This part guides a hand-loaded sample tray in an instrument and sets where it stops. The tray is 154 mm wide and slides on runners 2.5 mm above a steel floor. The rest of it begins 5.5 mm above the floor, and the runners stand at least 2.7 mm in from its sides and rear. From the tray's left side (x), its rear face when home (y, forward) and the floor (z): M3 floor threads lie at (28, 174) and (136, 158), and two sensors that look at the tray's rear are screwed down at (38, -13) and (118, -13). A magnet Ø8 × 2 in the tray sits at x 143, z 11.5 and should be met by another 0.3 mm away. Screws in 4.2 mm collars stand 2.3 mm high at (2, 144) and (2, -15). The floor is cut away where x is below 1 and y above 184, for a door part. Room is x -11 to 159 and y -24 to 193. The loaded tray weighs about 0.5 kg and is pushed in carelessly. Yearly need: 1,500.

Position comes from the rails, so I want a stiff plastic that doesn't swell with moisture: PBT with 30 % glass, moulded. A 2.5 mm plate carries two rails 10 mm high, 154.6 mm apart, which leaves the tray 0.3 mm a side. At the front they open by 1 mm each over 9 mm, so the tray finds its way in. At the rear each rail turns inward 12 mm as a stop. The roots of the rails are rounded 1.2 mm against careless pushes. At the right stop a block has a notch, open at the top, into which the magnet is bonded 0.15 mm behind the stop face. Holes 5.4 mm wide at the floor clear the screws' collars, the front left corner is cut back, and two openings of 100 × 56 mm lighten the plate.

CAD program (FreeCAD, mm):

```python
"""Tray base. The tray's left side is at x = -148, its rear face when home at y = 214 and the floor at z = 16; y runs to the rear."""

import math
import FreeCAD as App
import Part
from FreeCAD import Vector

WIDTH = 345
WALL = 2.5
RIB_DRAFT = 0.6
CORNER_R = 1.2
FLOOR = 16
FLOOR_FRONT = 21
RUNNER_WAY = (147, 30)
CLEAR_M3 = 3.4
BASE_SCREWS = [(x, y) for x in (-146, 146) for y in (70, 229, 392)]
TRAY_BASE_SCREWS = [(-120, 40), (-12, 56)]
TRAY_SENSORS = [(-110, 227), (-30, 227)]
PLATE_X = -80
PLATE_YS = (73, 167)
TRAY_LEFT = -148
TRAY_RIGHT = 6
TRAY_REAR = 214
TRAY_BOTTOM, TRAY_PLAY = FLOOR + WALL, 0.3
MAGNET_D, MAGNET_T, MAGNET_X, MAGNET_Z, MAGNET_GAP = 8, 2, -5, 27.5, 0.3  # face to face, they draw the tray against its stop


def rect(left, right, low, high):
    return [(left, low), (right, low), (right, high), (left, high)]


def plate(left, right, low, high, radius):
    """A plate as thick as the floor, with rounded corners."""
    box = Part.makeBox(right - left, high - low, WALL, Vector(left, low, FLOOR))
    uprights = [e for e in box.Edges if abs(e.Vertexes[0].Z - e.Vertexes[1].Z) > WALL / 2]
    return box.makeFillet(radius, uprights)


def prism(corners, start, end, draft):
    """A solid along z from an anticlockwise polygon; it narrows toward its end."""
    inset = abs(end - start) * math.tan(math.radians(draft))
    count = len(corners)
    low = [Vector(x, y, start) for x, y in corners]
    high = []
    for i in range(count):
        before = (low[i] - low[i - 1]).normalize()
        after = (low[(i + 1) % count] - low[i]).normalize()
        shift = (after - before) * (inset / before.cross(after).z)
        high.append(low[i] + shift + Vector(0, 0, end - start))
    rings = [low[::-1], high] + [[low[i - 1], low[i], high[i], high[i - 1]] for i in range(count)]
    faces = [Part.Face(Part.makePolygon(ring + ring[:1])) for ring in rings]
    return Part.makeSolid(Part.Shell(faces))


def magnet_holder(face):
    """A block behind a face, with a notch into which a magnet is bonded from above."""
    top, back = MAGNET_Z + MAGNET_D / 2 + 1, face + MAGNET_T + MAGNET_GAP / 2 + 0.1
    block = prism(rect(MAGNET_X - 6.5, MAGNET_X + 6.5, face, face + 4.5), TRAY_BOTTOM, top, RIB_DRAFT)
    notch = prism(rect(MAGNET_X - MAGNET_D / 2 - 0.15, MAGNET_X + MAGNET_D / 2 + 0.15, face - 1, back), top, MAGNET_Z - MAGNET_D / 2, RIB_DRAFT)
    return block, notch


left, right, front = TRAY_LEFT - TRAY_PLAY, TRAY_RIGHT + TRAY_PLAY, RUNNER_WAY[1] + 1
base = plate(left - 5, right + 4, FLOOR_FRONT + 1, 233, 3)

# rails with a lead-in at the front and a stop at the rear
out = right + WALL
rail = prism([(right + 1, front), (out, front), (out, TRAY_REAR + WALL), (right - 12, TRAY_REAR + WALL), (right - 12, TRAY_REAR), (right, TRAY_REAR), (right, front + 9)], TRAY_BOTTOM, TRAY_BOTTOM + 10, RIB_DRAFT)
left_rail = rail.mirror(Vector((left + right) / 2, 0, 0), Vector(1, 0, 0))
block, notch = magnet_holder(TRAY_REAR)
base = base.fuse(left_rail).fuse(rail).fuse(block).removeSplitter()
base = base.cut(notch).removeSplitter()

# the roots of the rails and the magnet holder
floor = [f for f in base.Faces if abs(f.CenterOfMass.z - TRAY_BOTTOM) < 0.01][0]
roots = [e for w in floor.Wires if not w.isSame(floor.OuterWire) for e in w.Edges]
base = base.makeFillet(CORNER_R, roots)

pockets = [Part.makeBox(WIDTH - RUNNER_WAY[0], RUNNER_WAY[1], WALL + CORNER_R, Vector(-WIDTH, 0, FLOOR))]
for y in PLATE_YS:
    pockets.append(plate(PLATE_X + 8 - 50, PLATE_X + 8 + 50, y + 8 - 28, y + 8 + 28, 8))
for x, y in TRAY_BASE_SCREWS + TRAY_SENSORS:
    pockets.append(Part.makeCylinder(CLEAR_M3 / 2, WALL, Vector(x, y, FLOOR)))
depth = WALL + 10
for x, y in BASE_SCREWS:
    if x < 0:
        pockets.append(Part.makeCone(5.7 / 2 - depth * math.tan(math.radians(RIB_DRAFT)), 5.7 / 2, depth, Vector(x, y, FLOOR)))
for pocket in pockets:
    base = base.cut(pocket)

result = base.removeSplitter()
Part.show(result)
```
